- Holds one side of a small video camera in a drone's nose and lets the pilot set its tilt from 0 to 40° up.
- Datum: x from the craft's centre (nose toward −x), z from the ground.
- The camera has two M2 threads in its side: the pivot at (-79, 21.5) and a second one 5.3 mm behind it, which drops as the lens rises.
- Friction under the pivot screw's washer, 5 mm across, locks the angle.
- The plate stands between the lower plate (top face z = 4.15, front edge x = -78) and the top plate (underside z = 34.65). Ahead of that front edge it may reach lower.
- A metal guard lies against its outer face; one M2 screw joins the two at (-83.5, 6). It runs into the tapped end of a cross bar, 4.5 mm across, which stands against the inner face.
- The camera weighs 8 g; the guard takes the knocks.
- Carbon-fibre laminate isn't available. 6,000 a year.

With the guard taking the blows, this plate only has to locate and grip an 8 g camera. Routed phenolic laminate of 2 mm does that cheaply, and its flat face gives the washer a steady surface to clamp on.

One screw alone would let the plate swing. Its straight top and bottom edges are therefore 30.5 mm apart and stand between the two frame plates, which stops it turning.

The tilt limits are cut into the plate. A slot 2.2 mm wide, on a 5.3 mm radius round the pivot, guides a set screw in the camera's second thread. The slot's centre line spans 38°. The screw's 0.1 mm of play on each side adds about 1° at either end, which makes 0 to 40°. Between slot and pivot hole 3.1 mm of sheet remains, and 2.3 mm behind the slot.

Three 1.6 mm spare holes complete it. The nearest leaves 0.9 mm of sheet beside the slot's lower end, the thinnest web in the plate.

The model, in FreeCAD:

```python
"""Camera plate. Lies flat: x as in the craft, y is the height z above the ground, and the thickness runs along the program's z. Its straight edges stand between the lower and the top plate."""

import math

import FreeCAD as App
import Part
from FreeCAD import Vector

M2_CLEAR = 2.2
BUTTON_H = 1.65
PLATE_T = 2.5
ARM_T = 6
CAMERA_PLATE_T = 2
STANDOFF_L = 22
Z_LOWER = BUTTON_H  # the craft stands on its screw heads
Z_ARM = Z_LOWER + PLATE_T
Z_MAIN = Z_ARM + ARM_T
Z_DECK = Z_MAIN + PLATE_T
Z_TOP = Z_DECK + STANDOFF_L
CAMERA_PIVOT = (-79, 21.5)
CAMERA_TILT_MAX = 40
GUIDE_R = 5.3  # the camera's second side hole, whose set screw runs in the plate's curved slot
HOOP_END = -70.3
CAGE_SCREW = (-83.5, 6)
SPARE_HOLES, SPARE_D = [(-77.3, 14.8), (-77.7, 17.8), (-80.4, 16.5)], 1.6


def outline(corners):
    """A flat face through corners (x, y, radius)."""
    points = [Vector(x, y, 0) for x, y, radius in corners]
    arcs = []
    for i, (x, y, radius) in enumerate(corners):
        point = points[i]
        before = (points[i - 1] - point).normalize()
        after = (points[(i + 1) % len(points)] - point).normalize()
        half = before.getAngle(after) / 2
        setback = radius / math.tan(half)
        middle = point + (before + after).normalize() * (radius / math.sin(half) - radius)
        arcs.append((point + before * setback, middle, point + after * setback))
    edges = []
    for i, arc in enumerate(arcs):
        edges.append(Part.Arc(*arc).toShape())
        edges.append(Part.LineSegment(arc[2], arcs[(i + 1) % len(arcs)][0]).toShape())
    return Part.Face(Part.Wire(edges))


def slot_arc(center, radius, start, end, width):
    """A flat face along an arc from start to end (degrees, counterclockwise), with round ends."""
    def polar(r, angle):
        a = math.radians(angle)
        return Vector(center[0] + r * math.cos(a), center[1] + r * math.sin(a), 0)

    def tangent(angle):
        a = math.radians(angle)
        return Vector(-math.sin(a), math.cos(a), 0)

    inner, outer, middle = radius - width / 2, radius + width / 2, (start + end) / 2
    return Part.Face(Part.Wire([
        Part.Arc(polar(outer, start), polar(outer, middle), polar(outer, end)).toShape(),
        Part.Arc(polar(outer, end), polar(radius, end) + tangent(end) * (width / 2), polar(inner, end)).toShape(),
        Part.Arc(polar(inner, end), polar(inner, middle), polar(inner, start)).toShape(),
        Part.Arc(polar(inner, start), polar(radius, start) - tangent(start) * (width / 2), polar(outer, start)).toShape(),
    ]))


corners = [(HOOP_END, Z_ARM, 0.5), (HOOP_END, 7.5, 3), (-65.3, 15.5, 2), (HOOP_END, 21, 3), (HOOP_END, Z_TOP, 0.5), (-77.5, Z_TOP, 0.5), (-77.5, 28.3, 3), (-84.8, 23.8, 3),
           (-82, 16.5, 6), (-86.6, 8, 4), (-85.7, 3, 2.5), (-80.6, 3, 1), (-79.4, Z_ARM, 1.6)]
plate = outline(corners).extrude(Vector(0, 0, CAMERA_PLATE_T))

cuts = [Part.makeCylinder(M2_CLEAR / 2, CAMERA_PLATE_T, Vector(x, y, 0)) for x, y in (CAGE_SCREW, CAMERA_PIVOT)]
cuts += [Part.makeCylinder(SPARE_D / 2, CAMERA_PLATE_T, Vector(x, y, 0)) for x, y in SPARE_HOLES]
track = slot_arc(CAMERA_PIVOT, GUIDE_R, 1 - CAMERA_TILT_MAX, -1, M2_CLEAR)  # its play makes up the last degree
cuts.append(track.extrude(Vector(0, 0, CAMERA_PLATE_T)))

result = plate.cut(cuts)
Part.show(result)
```
